In a tube cutting machine, two axes are driven by a pinion on a rack. Each pinion sits on a planetary reducer, and this part lets a fitter set the play of the mesh by hand.

- Reducer: spigot 110 mm, 12 mm long. Its flange has four 9 mm holes for M8 screws, which stay in place, slackened, during setting.
- Seat: a plate 25 mm thick, bored 116 mm, with a recess of 118 x 2 mm on the reducer's side. The bore may be placed off the reducer's nominal axis.
- Teeth: pressure angle 20 degrees. At least 0.2 mm of play must be adjustable either way.
- The fitter reaches the part from the pinion's side. There the rack lies at least 14 mm from the plate, and on one axis a guard's walls stand 60 mm from the pinion's axis.
- The drive force peaks at 6,550 N.
- Two a machine, 400 a year.

Turning an eccentric bush shifts the reducer finely and needs no slots or shims. The throw is 0.35 mm. The plate's bore is placed 0.35 mm off the reducer's nominal axis, across the line to the rack, and in mid range the throw brings the reducer back onto that axis. The throw then lies across the line to the rack, so a quarter turn either way changes the play by 2 x 0.35 x tan 20° = 0.25 mm. The reducer is then 0.35 x √2 = 0.495 mm off its nominal place, just within the 0.5 mm that the M8 screws have in their holes. A larger throw would jam them.

- The bush is turned from C45 tube and bored off centre on the mill. Its wall runs from 2.6 to 3.3 mm.
- The spigot presses on it with 6,550 / (110 x 12) = 5 N/mm².
- A 2 mm collar fills the recess, and the reducer's flange holds it there.
- The nose stands 4 mm out of the plate, at least 10 mm short of the rack. Six notches, 6 mm wide and 3 mm deep, take a spanner, so one is always within reach.

The model, in FreeCAD:

```python
"""Feed eccentric."""

import FreeCAD as App
import Part
from FreeCAD import Vector

REDUCER_SPIGOT = 110
ECCENTRIC_D, ECCENTRIC_COLLAR, ECCENTRIC_THROW = 116, (118, 2), 0.35
ECCENTRIC_NOSE, NOTCHES, NOTCH = 4, 6, (6, 3)
RUNNING = 0.05
CARRIAGE_T = 25

wall = CARRIAGE_T

end = wall + ECCENTRIC_NOSE
bush = Part.makeCylinder((ECCENTRIC_D - RUNNING) / 2, end)
collar = Part.makeCylinder((ECCENTRIC_COLLAR[0] - 0.2) / 2, ECCENTRIC_COLLAR[1])
bush = bush.fuse(collar).removeSplitter()
bore = Part.makeCylinder(REDUCER_SPIGOT / 2, end, Vector(0, ECCENTRIC_THROW, 0))
bush = bush.cut(bore)

notch = Part.makeBox(
    20, NOTCH[0], NOTCH[1],
    Vector(REDUCER_SPIGOT / 2 - 10, -NOTCH[0] / 2, end - NOTCH[1]),
)
for i in range(NOTCHES):
    bush = bush.cut(notch.rotated(Vector(0, 0, 0), Vector(0, 0, 1), i * 360 / NOTCHES))

result = bush.removeSplitter()
Part.show(result)
```
